Under the nose of a floor robot, this fork carries the caster roller and swivels freely. Measured from the swivel axis and the floor, the roller is 22 mm in diameter and 18.6 mm long, and turns on a 3 x 26 mm steel pin 10 mm behind the axis and 11 mm up. Users must be able to take pin and roller out to clear hair, and refit them by hand. A 4.96 mm steel stem, pressed in from above, runs in a bush in the robot; the flat roof round it, at z = 29, takes the thrust. The fork turns in a round well of 25.5 mm radius. It carries 10 N in normal running, plus shocks from 18 mm thresholds, and meets hair, grit and water. Yearly need: 500,000.

The hard part is a pin that snaps in by hand yet carries the nose. I mould the fork in PA6-GF30, stiff enough for the pressed stem, and let only two small pieces of it flex.

The pin lies in two slots open from below. Their throat is 2.56 mm, so a 3 mm pin must push 0.44 mm aside. The rigid top and rear of each slot carry the load. The front lip is a finger 1 mm thick at the pin and 1.3 mm at its root, freed by slits up to z = 19. Bent 0.44 mm over 9 mm, it strains by 1.5 × 1.2 × 0.44/81 = 1 %, which the filled nylon stands. A solid cheek could not give that much.

Outside, the fork is a dome of 23.5 mm radius, 2 mm clear of the well, which slides over edges and gives hair little to catch. It is hollowed from above to walls of about 1.8 mm. Cheeks left solid round the pin up to z = 15 would be about 5 mm thick, so they would sink, hold voids and cool slowly. I therefore core them too, beside and behind the pin, down to the dome's skin. That leaves about 2 mm round the pin's seats and 1.8 mm round the slits. The stem sits 5.1 mm deep, and the top of its boss is the thrust face.

The model, in build123d:

```python
"""Caster fork."""

import math
from build123d import *

DRAFT = 0.6
WALL = 1.8
CASTER_R = 23.5
CASTER_TRAIL = 10
CASTER_WHEEL_R = 11
CASTER_TOP = 29
STEM_FLOOR = 23.9
CASTER_PIN, CASTER_THROAT = (3, 26), 2.56  # the roller's pin snaps into two slots, and is prised out to clear hair
FINGER_X, FINGER_T, FINGER_Z, FINGER_SLIT = 12.7, 1, (8.6, 19), 1  # the front lip of each slot is a springy finger: its outer face, thickness, tip and root


def disc(radius, *places):
    with BuildSketch() as sketch:
        with Locations(*(places or [(0, 0)])):
            Circle(radius)
    return sketch.sketch


def rect(x0, x1, y0, y1, corner=0):
    with BuildSketch() as sketch:
        with Locations(((x0 + x1) / 2, (y0 + y1) / 2)):
            if corner:
                RectangleRounded(abs(x1 - x0), abs(y1 - y0), corner)
            else:
                Rectangle(abs(x1 - x0), abs(y1 - y0))
    return sketch.sketch


def poly(points, corner=0):
    area = sum(a[0] * b[1] - a[1] * b[0] for a, b in zip(points, [*points[1:], points[0]]))
    with BuildSketch() as sketch:
        Polygon(*(points if area > 0 else points[::-1]), align=None)
        if corner:
            fillet(sketch.vertices(), corner)
    return sketch.sketch


def merged(*sketches):
    return sketches[0] + [face for sketch in sketches[1:] for face in sketch.faces()] if len(sketches) > 1 else sketches[0]


def prisms(sketch, start, end, angle=None, plane=Plane.XY):
    angle = (DRAFT if abs(end - start) > 3 else 0) if angle is None else angle
    way = plane.z_dir * math.copysign(1, end - start)
    solids = []
    for face in sketch.faces():
        solid = Solid.extrude(plane.offset(start) * face, way * abs(end - start))
        if angle:
            sides = [f for f in solid.faces() if abs(f.normal_at().dot(way)) < 1e-6]
            solid = solid.draft(sides, Plane(plane.offset(start).origin, z_dir=way), angle)
        solids.append(solid)
    return solids


def drafted(sketch, start, end, angle=None, plane=Plane.XY):
    return Part(prisms(sketch, start, end, angle, plane))


def blended(sketch, start, end, radius, angle=None, plane=Plane.XY):
    """Drafted, and rounded along the edges of its far end."""
    return Part([solid.fillet(radius, solid.faces().sort_by(Axis(plane.origin, plane.z_dir))[-1 if end > start else 0].edges())
                 for solid in prisms(sketch, start, end, angle, plane)])


def pad(sketch, start, end, angle=None, plane=Plane.XY):
    add(prisms(sketch, start, end, angle, plane))


def pocket(sketch, start, end, angle=None, plane=Plane.XY):
    add(prisms(sketch, start, end, angle, plane), mode=Mode.SUBTRACT)


def holes(diameter, places, start, end, plane=Plane.XY):
    pocket(disc(diameter / 2, *places), start, end, 0, plane)


def turned(profile, about=(0, 0)):
    """A solid of revolution about z, from points (radius, height); three points in a list are an arc."""
    with BuildPart() as solid:
        with BuildSketch(Plane.XZ):
            with BuildLine():
                runs = [step if isinstance(step, list) else [step] for step in profile]
                for run, following in zip(runs, [*runs[1:], runs[0]]):
                    if len(run) == 3:
                        ThreePointArc(*run)
                    if math.dist(run[-1], following[0]) > 1e-6:
                        Line(run[-1], following[0])
            make_face()
        revolve()
    return solid.part.translate((*about, 0))


def caster_dome(inset=0):
    r = CASTER_R - inset
    return turned([[(0, 5 + inset), (7, 5.6 + inset), (13 - inset * 0.3, 7.3 + inset)], [(13 - inset * 0.3, 7.3 + inset), (20.6 - inset * 0.7, 11.6 + inset * 0.7), (r - 0.1, 19)], (r, 27), (0, 27)])


def finger_room(grow=0):
    x, y = FINGER_X + FINGER_SLIT + grow, CASTER_PIN[0] / 2 - CASTER_TRAIL
    return rect(-x, x, y - FINGER_SLIT - grow, y + FINGER_T + FINGER_SLIT + grow, 0.4 + grow)


def finger_slits():
    """Blind slits round the two fingers, which taper toward their tips."""
    (tip, root), y, z = FINGER_Z, CASTER_PIN[0] / 2 - CASTER_TRAIL, CASTER_WHEEL_R
    profile = poly([(y - 0.15, root), (y, z), (-CASTER_TRAIL, z), (-CASTER_TRAIL, tip), (y + FINGER_T, tip), (y + FINGER_T + 0.15, root)])
    fingers = drafted(profile, -20, 20, 0, Plane.YZ) & drafted(rect(-FINGER_X, FINGER_X, -20, 0), root, tip)
    return drafted(finger_room(), 5, root) - fingers


slot = lambda grow: rect(-9.6 - grow, 9.6 + grow, -30, CASTER_WHEEL_R - CASTER_TRAIL + 1.2 + grow, 1.1 + grow)
roof = 2 * CASTER_WHEEL_R + 0.8
with BuildPart() as fork:
    add(caster_dome())
    arch, cheeks = blended(slot(WALL + 0.2), 0, roof + WALL, 1.5 * WALL), blended(rect(-15.3, 15.3, -13.6, -5, 2), 0, 14.5, 1.5)  # the cheeks leave 2 mm round the pin's seats
    seat = (arch + cheeks).solid()
    seat = seat.fillet(WALL / 2, new_edges(arch, cheeks, combined=seat))
    roots = blended(finger_room(WALL), 0, FINGER_Z[1] + WALL, 1.5)
    add([caster_dome(WALL) - seat - roots - drafted(disc(4.8), 0, roof + WALL), blended(slot(0.2), 0, roof, WALL / 2)], mode=Mode.SUBTRACT)
    pad(disc(4.4), roof, CASTER_TOP)
    holes(4.92, [(0, 0)], STEM_FLOOR, CASTER_TOP)
    (diameter, length), y, z, throat_y = CASTER_PIN, -CASTER_TRAIL, CASTER_WHEEL_R, CASTER_THROAT / 2
    mouth = poly([(y - throat_y, z), (y - throat_y, z - 1.1), (y - throat_y - 1.4, 5), (y + throat_y + 1.4, 5), (y + throat_y, z - 1.1), (y + throat_y, z)])
    pocket(merged(disc(diameter / 2, (y, z)), mouth), -length / 2 - 0.2, length / 2 + 0.2, 0, Plane.YZ)
    add(finger_slits(), mode=Mode.SUBTRACT)

result = fork.part
```
